On each drone arm a motor stands on top of its own speed controller, and this part is the box between motor and arm: it holds the electronics, sheds their heat and passes on 250 N of lift and 8.5 N m of torque. From the rotor's axis, x outward, it sits on a flat deck from x = -84 to 52 and 64 mm wide, with four M3 screws from below at x = -68 and 40 and four M4 motor screws passing through at x = ±10, all at y = ±27.5. The controller is a 126 x 43 mm board, 8 mm above the deck, with a heat spreader rising 6 mm from its underside; capacitors and phase posts between x = -77 and -57, y = ±22, must stand out at the top. It is potted in, rained on, and made 1,800 times a year.

Heat leaves through the roof and the motor's load goes down through the sides, so the box is aluminium and opens downward. I mill it from 6061 flat bar in two set-ups. It is 136 x 64 x 18 mm, the deck's own outline.

The pocket is 130 x 46 mm and 14 mm deep, so the heat spreader comes up to the 4 mm roof, with the motor's foot directly above. The ends are 3 mm thick, but the long sides are 9 mm. They carry all eight screws outside the potting, so the motor comes off without disturbing the potting, once its leads are unsoldered, and they take its load straight down to the deck.

The motor screws pass through 4.3 mm holes. The M3 holes are tapped 9 mm deep from below. A 22 x 45 mm window lets the capacitors and posts through. The pocket's corners have a 6.5 mm radius and the window's 5 mm, so ordinary cutters reach them.

CAD program (FreeCAD, mm):

```python
"""Controller housing."""

import FreeCAD as App
import Part
from FreeCAD import Vector

CLEAR = {3: 3.4, 4: 4.3, 5: 5.3, 6: 6.4}  # screw: clearance drill
CLAMP_HALF = 52
CASE_X0, CASE_W, CASE_H, CASE_ROOF, CASE_SIDE = -84, 64, 18, 4, 9
CASE_SCREWS, MOTOR_SCREWS = ([(x, s * (CASE_W - CASE_SIDE) / 2) for x in row for s in (1, -1)] for row in ((-68, 40), (-10, 10)))  # in the rim, outside the potting
CAP_WINDOW_X = -68


def rounded_box(x, half_x, half_y, radius, height):
    """A box centred on (x, 0), standing on z = 0, with rounded upright edges."""
    box = Part.makeBox(2 * half_x, 2 * half_y, height, Vector(x - half_x, -half_y, 0))
    return box.makeFillet(radius, [e for e in box.Edges if e.BoundBox.ZLength > height / 2])


# Outside, pocket, and the window for capacitors and phase posts.
middle, half = (CASE_X0 + CLAMP_HALF) / 2, (CLAMP_HALF - CASE_X0) / 2
outside = rounded_box(middle, half, CASE_W / 2, 4, CASE_H)
pocket = rounded_box(middle, half - 3, CASE_W / 2 - CASE_SIDE, 6.5, CASE_H - CASE_ROOF)
window = rounded_box(CAP_WINDOW_X, 11, 22.5, 5, CASE_H)

part = outside.makeChamfer(0.8, [e for e in outside.Edges if e.CenterOfMass.z > CASE_H - 0.01])
part = part.cut(pocket)
part = part.cut(window)
for x, y in MOTOR_SCREWS:
    part = part.cut(Part.makeCylinder(CLEAR[4] / 2, CASE_H, Vector(x, y, 0)))
for x, y in CASE_SCREWS:
    part = part.cut(Part.makeCylinder(3 / 2, 9, Vector(x, y, 0)))

result = part.removeSplitter()
Part.show(result)
```
